We need the knob that sets the lamp's brightness on a bench microscope, 2,000 a year. It goes on a potentiometer behind the rear panel.

All distances are from the panel's outer face. The shaft is 6 mm in diameter and ends at 16.3 mm. From 7 mm to its end it has a flat, 1.5 mm from the axis. The potentiometer's fixed threaded bush, 7 mm in diameter, ends at 5 mm; the knob must not rub on it.

The shaft turns 270 degrees and needs 10 N mm. The knob must stay on when pulled casually, yet go on by hand pressure without tools. Keep within 14 mm of the axis, to clear the side of the recess that the panel sits in. It is used indoors at 5 to 40 °C and wiped with 70% ethanol.

At 2,000 a year a small mould pays, and ABS gives enough spring for a push fit. The knob is a cup, open toward the panel, so that a plain core forms the inside.

The bore's floor is 11 mm deep. It lands on the shaft's end and leaves the rim 16.3 - 11 = 5.3 mm from the panel, 0.3 mm clear of the bush. Only the inner 6 mm of the bore grips, at 5.95 mm on the 6 mm shaft, and there it has the flat that carries the torque. The rest opens from 6.2 to 6.4 mm, which guides the shaft in and frees the core.

The outside tapers from 17 to 15 mm, with a 2 mm top. At 8 mm radius, 10 N mm needs 1.3 N of finger force. Twelve flutes, 0.4 mm deep, give grip without thinning the skirt much.

CAD program (build123d, mm):

```python
"""Dimmer knob. z = 0 is its rim, 5.3 mm from the panel's outer face; z points away from the panel."""

from math import radians, tan
from build123d import *

CUT = Mode.SUBTRACT
UP = (0, 0, 1)


def block(x0, x1, y0, y1, z0, z1):
    return Solid.make_box(x1 - x0, y1 - y0, z1 - z0, Plane((x0, y0, z0)))


def rod(d, length, start=(0, 0, 0), way=UP, draft=0):
    """A round bar or hole from start along way; with draft it widens as it goes."""
    plane = Plane(origin=start, z_dir=way)
    return Solid.make_cone(d / 2, d / 2 + length * tan(radians(draft)), length, plane) if draft else Solid.make_cylinder(d / 2, length, plane)


def turned(*outline, edge=0.25):
    """Revolves an outline of (diameter, z) about z, and breaks its square outside edges."""
    p = [Vector(d / 2, z) for d, z in outline]
    sense, points = sum(a.cross(b).Z for a, b in zip(p, p[1:] + p[:1])), []
    for a, b, c in zip(p[-1:] + p, p, p[1:] + p[:1]):
        u, v = (b - a).normalized(), (c - b).normalized()
        square = edge and b.X and u.cross(v).Z * sense > 0 and abs(u.dot(v)) < 0.1 and min((b - a).length, (c - b).length) > 2.2 * edge
        points += [b - u * edge, b + v * edge] if square else [b]
    with BuildPart() as part:
        with BuildSketch(Plane.XZ):
            Polygon(*points, align=None)
        revolve(axis=Axis.Z)
    return part.part


def flutes(count, d, depth, low, high):
    """Round grooves, depth deep, along a cone from (radius, z) low to high."""
    run = Vector(high[0] - low[0], 0, high[1] - low[1])
    return [Rot(0, 0, 360 * k / count) * rod(d, run.length + 2, (low[0] + d / 2 - depth, 0, low[1]), run) for k in range(count)]


with BuildPart() as part:
    add(turned((13, 0), (17, 0), (15, 13), (0, 13), (0, 11), (5.95, 11), (5.95, 5), (6.2, 5), (6.4, 0), (9, 0), (9.4, 11), (12, 11), edge=0))
    add(block(1.5, 3.2, -2.7, 2.7, 5, 11.2))
    add(flutes(12, 3, 0.4, (8.35, 2), (7.5, 13)), mode=CUT)

result = part.part
```
